- Holds a toy helicopter's hand-spun rotor on its mast, and backs the spring that makes the rotor click into place.
- Datum: the end of the mast, positive away from it, in mm.
- Mast: ABS, with a 2.97 bore 10 deep. The pin must not turn or pull out.
- Rotor hub: turns and slides on the pin through a 3.2 bore from 0 to 5.5, and lifts 3 at each click. Beyond 5.5 it has a well 6 across, closed by a cap at 17.
- Spring: 4.4 outside, 0.4 wire, standing in the well at 5.5. It needs its outer seat at 14 to give 2 N at rest and 3.6 N at the click.
- A child may pull on the rotor with 90 N.
- One per toy, 100,000 a year.

The rotor needs a smooth journal, a spring seat and an anchor in plastic. A headed steel pin gives all three, is formed from 3 mm wire without chips, and suits this volume better than turning.

The pin is 24 mm long under its head: 10 mm in the mast and 14 mm out to the spring's seat. The head is 5.5 mm across, so it backs the whole 4.4 mm spring and still clears the 6 mm well by 0.25 mm all round. It is 1.4 mm thick and ends 1.6 mm below the cap.

Eight millimetres of the buried end are knurled to 3.15 mm across, which bites 0.09 mm into the mast all round and still passes through the hub's 3.2 mm bore. A 90 N pull spreads over π × 3 × 8 = 75 mm², or 1.2 MPa in the ABS. The knurl stops 1 mm short of the mast's end, so the hub runs only on plain wire. The tip is chamfered to start it in the bore, and the pin is nickel plated.

The model, in OpenSCAD:

```openscad
// Rotor pin. Its head seats the spring at z = 0, 14 out from the mast's end. The knurl, 3.15 across from z = -23 to -15, is drawn plain.

$fn = 96;

pin_d = 3;
length = 24;
head_d = 5.5;
head_h = 1.4;

// A pin from z = 0, with chamfered ends.
module rod(d, length) {
    c = d / 10;
    rotate_extrude()
        polygon([
            [0, 0],
            [d / 2 - c, 0],
            [d / 2, c],
            [d / 2, length - c],
            [d / 2 - c, length],
            [0, length]
        ]);
}

union() {
    translate([0, 0, -length])
        rod(pin_d, length + 1);
    cylinder(d = head_d, h = head_h);
}
```
